Needed 300 times a year, this lid closes the flat back of a robot's upper arm against spray and comes off for service. The arm's back has round ends of 157 and 126 diameter, 295 apart, and straight flanks that draw in to a waist of 112 at 177. From the larger end's centre, ten M4 threads lie at x ±44, ±58, ±50, ±49.5 and ±38, at heights −44, 30, 150, 215 and 328. A foam band 1.5 thick lies inside the screws in a rebate 1 deep, and the lid has to press it flush. It carries no other load than a knock or a hand.

The back is flat and the foam sits in a rebate, so the lid can be a plain sheet with no rim or bend. I cut it from 6061, 3 mm thick, and paint it. The longest gap between neighbouring screws on a flank is 120 mm, and over that length the sheet only has to hold down soft foam.

The outline follows the arm's, 1 mm inside it all round. A cast edge is never quite where it should be, and a lid cut to the full size would stand proud somewhere and catch a sleeve. It is 155 wide and 434.5 long.

The ten holes are 4.5, plain clearance for M4. They aren't countersunk, so low round-headed screws can lie on top and the holes' scatter does no harm.

The model, in CadQuery:

```python
"""Arm cover."""

import math
import cadquery as cq

ARM_LENGTH = 295  # between the centres of the round ends
CLEARANCE = {3: 3.4, 4: 4.5, 5: 5.5, 6: 6.6, 8: 9, 10: 11}


def polar(r, angle):
    return r * math.cos(math.radians(angle)), r * math.sin(math.radians(angle))


def both_x(*points):
    return [(way * x, y) for x, y in points for way in (1, -1)]


SHOULDER_HUB_D = 157
ELBOW_HUB_D = 126
WAIST_HALF = 56
CREASE_Z = 177
ARM_COVER_THICK = 3
ARM_SCREW_AT = both_x((44, -44), (58, 30), (50, 150), (49.5, 215), (38, ARM_LENGTH + 33))


def arm_flank(inset):
    """Where a flank leaves the shoulder hub, its waist, and where it meets the elbow hub."""
    def tangent(r, z, way):
        reach = math.hypot(WAIST_HALF - inset, CREASE_Z - z)
        x, up = polar(r, math.degrees(math.atan2(CREASE_Z - z, WAIST_HALF - inset) + way * math.acos(r / reach)))
        return x, z + up

    return tangent(SHOULDER_HUB_D / 2 - inset, 0, -1), (WAIST_HALF - inset, CREASE_Z), tangent(ELBOW_HUB_D / 2 - inset, ARM_LENGTH, 1)


def arm_outline(on, inset=0):
    r1, r2 = SHOULDER_HUB_D / 2 - inset, ELBOW_HUB_D / 2 - inset
    low, waist, high = arm_flank(inset)
    flip = lambda p: (-p[0], p[1])
    return (
        cq.Workplane(on)
        .moveTo(*low)
        .lineTo(*waist)
        .lineTo(*high)
        .threePointArc((0, ARM_LENGTH + r2), flip(high))
        .lineTo(*flip(waist))
        .lineTo(*flip(low))
        .threePointArc((0, -r1), low)
        .close()
    )


result = (
    arm_outline("XY", 1)
    .extrude(ARM_COVER_THICK)
    .faces(">Z")
    .workplane(origin=(0, 0, 0))
    .pushPoints(ARM_SCREW_AT)
    .hole(CLEARANCE[4])
)
```
